- Covers the two C cells in a toy's back. Children open it by hand, without tools, many times.
- Datum: X from the middle, Y above the floor, Z rearward from the torso's seam.
- Bay opening: about 54 wide, Y 99.5 to 153; rim at Z 39.7, down to Y 97.7. Below the rim the toy's back lies at Z 39 at most. The cells reach Z 39.4.
- Hinge: Ø3.6 seats along X at Y 157, Z 40.6. From X ±23 to ±25.5 each is a trough, open rearward; from there to ±28.6 a lug closes over it, but for a mouth 1.4 wide. The lugs reach out to X ±30, from Y 153.6 to 160.4, and up to Z 43.6. Swing: 180°.
- Latch: a ledge whose inner face lies at Z 27, with its edge at Y 94.0. The way in to it is 6.4 wide and leaves room up to Y 96.6.
- Room behind the toy: to Z 46.
- 100,000 a year; moulds without slides preferred.

Repeated snapping calls for ABS, moulded as one flat plate 1.6 mm thick, with its inner face at Z 39.8, clear of the cells.

The hinge pins are Ø3.4 cut down to the plate's own 1.6 mm. They push through the 1.4 mm mouths only when the door stands square to the back; shut, their broad side holds them in.

The catch is a blade 1.4 mm thick and 12.8 mm long up to its barb, which overlaps the ledge by 0.7 mm. Closing strains it by 1.5 × 1.4 × 0.7 / 12.8² = 0.9 %, which ABS takes. The barb leads in on a slope and holds square, so pulling does not open it. Instead the plate runs down past the blade as a tab: pressing its tip tilts the blade upward, off the ledge.

A small window in the plate above the barb lets the mould form the hook without a slide. Raised arrows and bars mark the outside.

The part in FreeCAD (millimetres):

```python
"""Battery door."""

import math
import FreeCAD as App
import Part
from FreeCAD import Vector

SIDES = (-1, 1)
DRAFT = 1.0
HIP_Z = 89
DOOR_HALF, DOOR_Z, DOOR_Y, DOOR_T, DOOR_TAB = 30.2, (98, 152.4), 39.8, 1.6, (13.8, 6.6)
DOOR_PIN_Z = 157
DOOR_PIN_D = 3.4
DOOR_LUG_X = (25.5, 30)
DOOR_BAR_HALF = 23
CATCH_Z, CATCH_HALF, CATCH_T, CATCH_Y, CATCH_BARB = 94.2, 3, 1.4, 27, 0.7


def poly(points, r, z, inset=0):
    """A closed outline at height z with its corners rounded; an inset draws a convex one in."""
    corners = [Vector(x, y, z) for x, y in points]
    arcs = []
    for i, corner in enumerate(corners):
        back = (corners[i - 1] - corner).normalize()
        ahead = (corners[(i + 1) % len(corners)] - corner).normalize()
        half = back.getAngle(ahead) / 2
        inward = (back + ahead).normalize()
        centre = corner + inward * (r / math.sin(half))
        start, end = [centre + (corner + way * (r / math.tan(half)) - centre) * (1 - inset / r) for way in (back, ahead)]
        arcs.append((start, centre - inward * (r - inset), end))
    edges = []
    for i, (start, middle, end) in enumerate(arcs):
        edges.append(Part.LineSegment(arcs[i - 1][2], start).toShape())
        edges.append(Part.Arc(start, middle, end).toShape())
    return Part.Wire(edges)


def slot(a, b, width, z):
    a, b = Vector(a[0], a[1], z), Vector(b[0], b[1], z)
    along = (b - a).normalize() * (width / 2)
    side = Vector(-along.y, along.x, 0)
    return Part.Wire([
        Part.LineSegment(a - side, b - side).toShape(),
        Part.Arc(b - side, b + along, b + side).toShape(),
        Part.LineSegment(b + side, a + side).toShape(),
        Part.Arc(a + side, a - along, a - side).toShape(),
    ])


def both_sides(half):
    """A symmetric outline from the points of its right half."""
    return [*half, *((-x, y) for x, y in reversed(half) if x)]


def post(outline, z0, z1, taper):
    """The outline, a function of height and inset, true at z0, drawn in by the taper toward z1."""
    inset = abs(z1 - z0) * math.tan(math.radians(taper))
    return Part.makeLoft([outline(z0, 0), outline(z1, inset)], True, True)


def prism(wire, height):
    return Part.Face(wire).extrude(Vector(0, 0, height))


top, (wide, narrow), (low, high) = DOOR_Y + DOOR_T, DOOR_TAB, DOOR_Z
ear = [(DOOR_BAR_HALF, high), (DOOR_BAR_HALF, DOOR_PIN_Z + 1.2), (DOOR_BAR_HALF - 3.5, DOOR_PIN_Z + 1.2), (DOOR_BAR_HALF - 4, DOOR_PIN_Z - 0.4)]
plate = prism(poly(both_sides([(narrow, HIP_Z), (wide, low), (DOOR_HALF, low), (DOOR_HALF, high), *ear]), 0.6, DOOR_Y), DOOR_T)

parts = []
for s in SIDES:
    x0, x1 = sorted((s * (DOOR_BAR_HALF - 2), s * (DOOR_LUG_X[1] - 1.7)))
    pin = Part.makeCylinder(DOOR_PIN_D / 2, x1 - x0, Vector(x0, DOOR_PIN_Z, DOOR_Y + DOOR_T / 2), Vector(1, 0, 0))
    parts.append(pin.common(Part.makeBox(x1 - x0, 15, DOOR_T, Vector(x0, 150, DOOR_Y))))
    parts.append(prism(poly([(s * 18.4, 139.3), (s * 26.6, 144), (s * 18.4, 148.7)], 0.6, top), 0.5))
    for k in range(3):
        x = s * (17.4 + 3.6 * k)
        parts.append(post(lambda z, inset: slot((x, 105), (x, 108.8), 2 - 2 * inset, z), top, top + 0.6, 20))
for k in range(7):
    parts.append(Part.makeBox(46, 0.9, 0.4, Vector(-23, 119 + 1.7 * k - 0.45, top)))
parts.append(post(lambda z, inset: poly(both_sides([(6.6, 102), (10.4, 108.5)]), 0.8, z, inset), top, top + 0.5, 20))
parts.append(post(lambda z, inset: slot((-9, 107.4), (9, 107.4), 1.8 - 2 * inset, z), top, top + 1.8, 8))

tip, crest = CATCH_Y - 2.8, CATCH_Z - 0.2 - CATCH_BARB  # the barb leads in at 30 degrees and holds square; a press of 15 N on the tab's tip lifts it off its ledge
blade = [(CATCH_Z, DOOR_Y), (CATCH_Z + CATCH_T + 0.15, DOOR_Y), (CATCH_Z + CATCH_T, tip), (CATCH_Z + 0.3, tip), (crest, CATCH_Y - 0.7), (crest, CATCH_Y - 0.05), (CATCH_Z, CATCH_Y - 0.05)]
blade_wire = Part.makePolygon([Vector(-CATCH_HALF - 1, y, z) for y, z in blade + blade[:1]])
catch = Part.Face(blade_wire).extrude(Vector(2 * CATCH_HALF + 2, 0, 0))
# the catch narrows toward its tip
tip_half = CATCH_HALF - (DOOR_Y - tip + 1) * math.tan(math.radians(DRAFT))
flanks = [(-CATCH_HALF, DOOR_Y), (CATCH_HALF, DOOR_Y), (tip_half, tip - 1), (-tip_half, tip - 1)]
flanks_wire = Part.makePolygon([Vector(x, CATCH_Z - 4, z) for x, z in flanks + flanks[:1]])
parts.append(catch.common(Part.Face(flanks_wire).extrude(Vector(0, 8, 0))))

door = plate.multiFuse(parts).removeSplitter()
window = Part.makeBox(2 * CATCH_HALF, 1.2, DOOR_T + 1, Vector(-CATCH_HALF, CATCH_Z - 1.2, DOOR_Y))  # a window over the barb
door = door.cut(window).removeSplitter()

result = door
Part.show(result)
```
